- Hinge leaf for the flatwise joints of a folding wooden rule. Each rule has ten, so 200,000 a year.
- Datum: the hinge axis; x points out of the leg, y toward the hinge side.
- Pivot 1.97 mm, close running. Washers of 5.5 mm diameter form the rest of the barrel, and the leaf's faces rub under 240 N.
- The leg is 4.8 mm thick with its middle at y = -2.5, and ends at x = 0.02. Its slot is 0.85 mm wide, open on both faces, and runs back to x = -17.28. A hollow of R3 surrounds the barrel.
- Two hard 1.6 mm pins cross the slot at x = -7 and -13.5, y = -2.5. No rocking is allowed.
- Worst load: two leaves share 1 N m while the leg ends butt about 4 mm below the axis.

The leaf is a 17 x 4.8 mm strip, flush with both faces of the leg, with an R2.75 eye at one corner to match the washers. It stops 0.28 mm short of the slot's end, so the legs butt before the leaf does.

The load sets the metal. 1 N m over 4 mm pulls the pivot with 250 N, 2.5 mm above the pins. Shared by two leaves of 0.8 mm, that gives about 150 MPa at a pin hole, which half-hard C260 brass carries.

The pin holes are 1.5 mm, so the 1.6 mm pins drive tight. They are drilled together with the leg's, which lines them up.

At this quantity a compound die pierces and blanks the leaf in one stroke. The eye is reamed to 2 mm for a close fit, and tumbling takes off burrs that would score the rubbing faces.

The part in FreeCAD (millimetres):

```python
"""Knuckle plate. A strip as deep as the leg is thick, with an eye at one corner."""

import math
import FreeCAD as App
import Part
from FreeCAD import Vector

THICK = 4.8
FOLD_GAP = 0.2  # between the faces of the folded legs
BARREL_R = 2.75
AXIS_Z = (THICK + FOLD_GAP) / 2
PLATE = 17
PLATE_T, PLATE_CORNER = 0.8, 0.3  # half-hard strip, for 1 N m against the open stop
PIN_D, PIN_PLACES = 1.5, (7, 13.5)  # the cross pins' holes, from the knuckle's axis
KNUCKLE_PIVOT_HOLE = 2

top = THICK / 2 - AXIS_Z
bottom = -THICK / 2 - AXIS_Z
z = -PLATE_T / 2

points = [
    Vector(0, -BARREL_R, z),
    Vector(0, bottom, z),
    Vector(-PLATE, bottom, z),
    Vector(-PLATE, top, z),
    Vector(-math.sqrt(BARREL_R**2 - top**2), top, z),
]
strip = Part.makePolygon(points)
eye = Part.Arc(points[-1], Vector(0, BARREL_R, z), points[0]).toShape()
plate = Part.Face(Part.Wire(strip.Edges + [eye])).extrude(Vector(0, 0, PLATE_T))

corners = [e for e in plate.Edges if e.BoundBox.ZLength > PLATE_T / 2]
plate = plate.makeFillet(PLATE_CORNER, corners)

holes = [Part.makeCylinder(KNUCKLE_PIVOT_HOLE / 2, PLATE_T, Vector(0, 0, z))]
holes += [Part.makeCylinder(PIN_D / 2, PLATE_T, Vector(-x, -AXIS_Z, z)) for x in PIN_PLACES]

result = plate.cut(holes)
Part.show(result)
```
